Three motors in a pool robot's dry box each need an extension shaft that carries their torque out into the water; one design serves all, 60,000 a year. Measured from the motor's face, the motor's shaft is 8 mm across with a flat at 7 mm and 20 mm long, a ball bearing of 8 mm bore sits at 23.5 to 30.5 mm and floats in its housing, and two 8 mm lip seals, with lips of 7.5 mm when free, lie at 32.3 to 37.3 and 38.8 to 43.8 mm. The driven hub has a square socket from 45.5 to 54 mm, which narrows from 6.03 mm at its mouth to 5.85 mm at its floor, and is held by an M4 screw in the shaft's end. Track drives put 1.5 N·m and 87 N sideways at 55 mm, the pump 0.22 N·m at 3,000 rpm, and the outer end stands in chlorinated water.

The outer end lives in pool water, so the shaft is stainless 316, turned from bar. At the bearing's middle the side load bends it to 48 N/mm² (87 N × 28 mm on 8 mm diameter), and the torque twists its square end to about 40 N/mm², both well within the steel.

The inner end is a 16 mm sleeve over the motor's shaft, with an M4 set screw on the flat. The bore's floor at 20 mm stops on the shaft's end, which sets the position along the axis, since the bearing floats.

The bearing's seat is ground to 8.005 mm for a light press. The seals run on 7.97 mm, so the bearing slides over that length freely. A small groove at the shoulder gives the grinding wheel room to run out.

The seals go on over the outer end. It is only 7.2 mm across, so the square passes under the 7.5 mm lips, and a cone of about 20 degrees then opens them. The 5.8 mm square is milled, and the end tapped M4.

The model, in build123d:

```python
"""Output shaft. The flat floor of its bore stops on the end of the motor's shaft."""

import math
from build123d import *

DRAFT = 0.6
MOTOR_SHAFT = (8, 7, 20)
BEARING = (8, 22, 7)
BEARING_AT = 23.5
JOURNAL = 8.005
SEAL_TRACK = 7.97
SHAFT_TIP, SEAL_RAMP, SHAFT_CHAMFER = 7.2, 1.1, 0.6  # the square passes under the seals' lips, and a cone of 20 degrees opens them
COUPLING_D = 16
COUPLING_FROM = 3
SET_SCREW = (4, 5)
SET_SCREW_AT = 14
SQUARE = 5.8
SQUARE_FROM = 45
SHAFT_END = 54
RELIEF, SHAFT_THREAD = (1.1, 0.2), (4, 0.7, 8)  # the groove for the grinding wheel; M4


def block(x0, x1, y0, y1, z0, z1):
    return Solid.make_box(x1 - x0, y1 - y0, z1 - z0, Plane((x0, y0, z0)))


def turned(outline, mode=Mode.ADD):
    """An outline (radius, height) turned about z."""
    add(Solid.revolve(Face(Wire.make_polygon([(r, 0, z) for r, z in outline])), 360, Axis.Z), mode=mode)


def post(d, z0, z1, taper=DRAFT, mode=Mode.ADD):
    """A round post or hole of diameter d at z0 that narrows toward z1."""
    r = d / 2 - abs(z1 - z0) * math.tan(math.radians(taper))
    turned([(0, z0), (d / 2, z0), (r, z1), (0, z1)], mode)


def hole(d, z0, z1, taper=0):
    post(d, z0, z1, taper, Mode.SUBTRACT)


def tapped_hole(top, d, pitch, depth):
    """A countersunk blind thread, drilled three pitches deeper."""
    r, drill, floor = d / 2, (d - pitch) / 2, top - depth - 3 * pitch
    turned([(0, top), (r + 0.3, top), (r, top - 0.3), (r, top - depth), (drill, top - depth), (drill, floor), (0, floor - 0.6 * drill)], Mode.SUBTRACT)


r, track, tip, bore, floor, beyond = JOURNAL / 2, SEAL_TRACK / 2, SHAFT_TIP / 2, MOTOR_SHAFT[0] / 2 + 0.01, MOTOR_SHAFT[2], BEARING_AT + BEARING[2] + 0.5
with BuildPart() as shaft:
    turned([(0, COUPLING_FROM), (COUPLING_D / 2 - 0.4, COUPLING_FROM), (COUPLING_D / 2, COUPLING_FROM + 0.4), (COUPLING_D / 2, BEARING_AT - 1), (r + 1.5, BEARING_AT - 1), (r + 1.5, BEARING_AT),
            (r - RELIEF[1], BEARING_AT), (r - RELIEF[1], BEARING_AT + RELIEF[0]), (r, BEARING_AT + RELIEF[0]), (r, beyond), (track, beyond),
            (track, SQUARE_FROM - SEAL_RAMP), (tip, SQUARE_FROM), (tip, SHAFT_END - SHAFT_CHAMFER), (tip - SHAFT_CHAMFER, SHAFT_END), (0, SHAFT_END)])
    turned([(0, COUPLING_FROM), (bore + 0.4, COUPLING_FROM), (bore, COUPLING_FROM + 0.4), (bore, floor), (0, floor)], Mode.SUBTRACT)
    tapped_hole(SHAFT_END, *SHAFT_THREAD)
    with PolarLocations(0, 4):
        add(block(SQUARE / 2, r, -r, r, SQUARE_FROM, SHAFT_END), mode=Mode.SUBTRACT)
    with Locations(Pos(0, 0, SET_SCREW_AT) * Rot(0, 90, 0)):
        hole(SET_SCREW[0], 0, COUPLING_D)  # M4

result = shaft.part
```
